This plate closes the back of a robot joint's motor case, carries the rotor's rear bearing and holds the brake. Datum: the case's rear face, plus to the rear.

The case is 134 mm across with a 115.05 mm bore; the windings end 4.2 mm inside that bore. It has four M4 threads on a 125 mm circle, at 0°, 90°, 180° and 270°. The bearing, 40 × 52 × 7, lies from −3 to 4. Its outer ring must slide, pushed forward with 100 N by a wave washer, 51.7 × 45.5 mm and 2.4 mm high when fitted.

The brake seats at 9 with three M4 screws on an 85 mm circle, at 0°, 120° and 240°, and reacts 7.5 N m. Eight M3 standoffs start from the same plane at radius 54: at ±30°, ±150°, ±45° and ±135°. Three 3 mm motor leads pass at radius 51, at 270° and 6.1° to each side. The 40 mm shaft runs through. Bearing and case must share an axis. Quantity: 800 a year.

Concentricity comes first, so spigot and bearing seat are turned on one piece of 6061 bar. The spigot is 115.06 mm, 0.01 mm tight in the case, and 3 mm long, which leaves 1.2 mm to the windings. The plate behind it is 9 mm thick and ends at the brake's seat.

The bearing's seat is 52.01 mm, so the outer ring slides under the washer's push. It is 9.4 mm deep: 7 for the bearing and 2.4 for the washer. A lip 2.6 mm thick with a 45 mm bore backs the washer and clears the shaft by 2.5 mm all round.

Four 4.5 mm holes take the case screws. The threads for brake and standoffs run right through the 12 mm section, which gives even the M3 studs ample depth. The lead holes are 4 mm, leaving 0.5 mm round each lead for a protective sleeve.

The model, in OpenSCAD:

```openscad
// Shoulder rear plate. Here z points to the front, against the datum's plus, and the case's rear face lies at z = -11.1. Angles run anticlockwise as seen from the front.

$fn = 96;
eps = 0.2;

PILOT = 0.01;  // on the spigots that centre gear, cam and rear plate, k5 and tapped home: the wave generator runs within 0.03 of the gear's axis
FLOAT = 0.01;  // play of the outer rings that slide in their seats
STATOR_BOND = 0.05;  // room for retaining compound round the stator, as its maker asks; the case's bore is wider than the stator by this much
LEAD_IN = 0.5;
EDGE = 0.3;
BEARING_WIDTH = 7;
REAR_SPIGOT = 3;
POSTS = 4;
POST_ANGLE = 45;
PLATE_SCREWS = 4;
PHASE_ANGLE = 270;
BRAKE_SCREWS = 3;

rear_bearing_d = 52;
washer_bore = 45.5;
washer_high = 2.4;
plate = 9;
plate_screw_clearance = 4.5;
lead_hole = 4;
lead_pitch = 5.4;
post_r = 54;
post_spread = 30;
post_screw = 3;

case_d = 134;
plate_pcd = 125;
lead_r = 51;
motor_d = 115;
brake_pcd = 85;
brake_screw = 4;

// the places along the joint's axis
case_end = -11.1;
plate_front = case_end + REAR_SPIGOT;
plate_back = case_end - plate;


// Places round the axis.
module circle_of(count, radius, start = 0) {
    for (k = [0 : count - 1])
        rotate([0, 0, start + k * 360 / count])
            translate([radius, 0, 0])
                children();
}

module through_hole(d) {
    translate([0, 0, plate_back - eps])
        cylinder(d = d, h = plate + REAR_SPIGOT + 2 * eps);
}

module rear_plate_outline() {
    bearing = (rear_bearing_d + FLOAT) / 2;
    spigot = (motor_d + STATOR_BOND + PILOT) / 2;
    floor_z = plate_front - BEARING_WIDTH - washer_high;
    lip = washer_bore / 2 - 0.25;
    polygon([
        [bearing, plate_front - LEAD_IN],
        [bearing + LEAD_IN, plate_front],
        [spigot - LEAD_IN, plate_front],
        [spigot, plate_front - LEAD_IN],
        [spigot, case_end],
        [case_d / 2 - EDGE, case_end],
        [case_d / 2, case_end - EDGE],
        [case_d / 2, plate_back + LEAD_IN],
        [case_d / 2 - LEAD_IN, plate_back],
        [lip + EDGE, plate_back],
        [lip, plate_back + EDGE],
        [lip, floor_z],
        [bearing, floor_z]
    ]);
}

// Where the three phase leads pass the rear plate.
module lead_places() {
    for (k = [-1 : 1])
        circle_of(1, lead_r, PHASE_ANGLE + k * lead_pitch / lead_r * 180 / PI)
            children();
}

// The standoffs that carry board and cable plate.
module board_post_places() {
    for (side = [1, -1])
        circle_of(2, post_r, side * post_spread)
            children();
}

module cap_post_places() {
    circle_of(POSTS, post_r, POST_ANGLE)
        children();
}

module rear_plate_holes() {
    circle_of(PLATE_SCREWS, plate_pcd / 2) through_hole(plate_screw_clearance);
    lead_places() through_hole(lead_hole);
    circle_of(BRAKE_SCREWS, brake_pcd / 2) through_hole(brake_screw);
    board_post_places() through_hole(post_screw);
    cap_post_places() through_hole(post_screw);
}


difference() {
    rotate_extrude($fn = 360) rear_plate_outline();
    rear_plate_holes();
}
```
